- It carries a mower's track sprocket on the output shaft of a gearbox.
- Datum: the shaft's 30 mm shoulder. From there a 25 mm shaft runs out 43 mm, with an 8 × 7 × 32 mm key from 6 to 38 mm whose top is 15.5 mm from the axis.
- The sprocket is an 8 mm plate whose outer face must lie 45 mm from the datum. It has a 38.3 mm bore and four 9 mm holes on a 60 mm circle, at 45 degrees to the key. M8 × 16 bolts enter from outside.
- The sprocket's lightening holes begin 46 mm from the axis.
- An M10 bolt and a 35 mm end washer hold the hub on the shaft.
- Peak torque 52 N·m, in both directions; track pull 545 N.
- Mud and water. The sprocket is a wear part.
- 600 a year.

Because the sprocket wears and the shaft fit shouldn't, I keep them apart: a plain plate outside, and a turned C45 hub that stays on the shaft.

The hub is 45 mm long, 2 mm longer than the shaft, so the end washer presses on the hub and clamps it against the shoulder. A 38 mm pilot, 8 mm long, centres the sprocket. Behind it a flange 78 mm across and 10 mm thick takes four tapped M8 holes; the bolts engage 8 mm, and the flange stays clear of the lightening holes.

The tail is 42 mm across, which leaves 4.7 mm at the keyway's corners. At 52 N·m the key pushes with 52 / 0.0125 = 4,160 N on 3 × 32 mm, or 43 MPa. The bore is reamed, the keyway broached right through, and the steel blackened.

The model, in CadQuery:

```python
"""Sprocket hub."""

import cadquery as cq

SPROCKET_T = 8
SPROCKET_PILOT = 38
SPROCKET_PCD = 60
HUB_L, HUB_D, HUB_FLANGE_D, HUB_FLANGE_T = 45, 42, 78, 10
SHAFT_D = 25
KEY_W = 8
KEYWAY = 15.8

seat, under = -SPROCKET_T, -SPROCKET_T - HUB_FLANGE_T

# A flanged hub from its pilot's end (z = 0) down to its tail.
hub_profile = [
    (SHAFT_D / 2 + 0.5, 0),
    (SPROCKET_PILOT / 2 - 0.5, 0),
    (SPROCKET_PILOT / 2, -0.5),
    (SPROCKET_PILOT / 2, seat),
    (HUB_FLANGE_D / 2, seat),
    (HUB_FLANGE_D / 2, under),
    (HUB_D / 2, under),
    (HUB_D / 2, 0.5 - HUB_L),
    (HUB_D / 2 - 0.5, -HUB_L),
    (SHAFT_D / 2 + 0.5, -HUB_L),
    (SHAFT_D / 2, 0.5 - HUB_L),
    (SHAFT_D / 2, -0.5),
]

hub = cq.Workplane("XZ").polyline(hub_profile).close().revolve(360, (0, 0, 0), (0, 1, 0))

keyway = (
    cq.Workplane("XY")
    .center(KEYWAY / 2, 0)
    .rect(KEYWAY, KEY_W)
    .extrude(-HUB_L)
)

bolts = (
    cq.Workplane("XY")
    .polarArray(SPROCKET_PCD / 2, 45, 360, 4)
    .circle(8 / 2)
    .extrude(under)
)

result = hub.cut(keyway).cut(bolts)
```
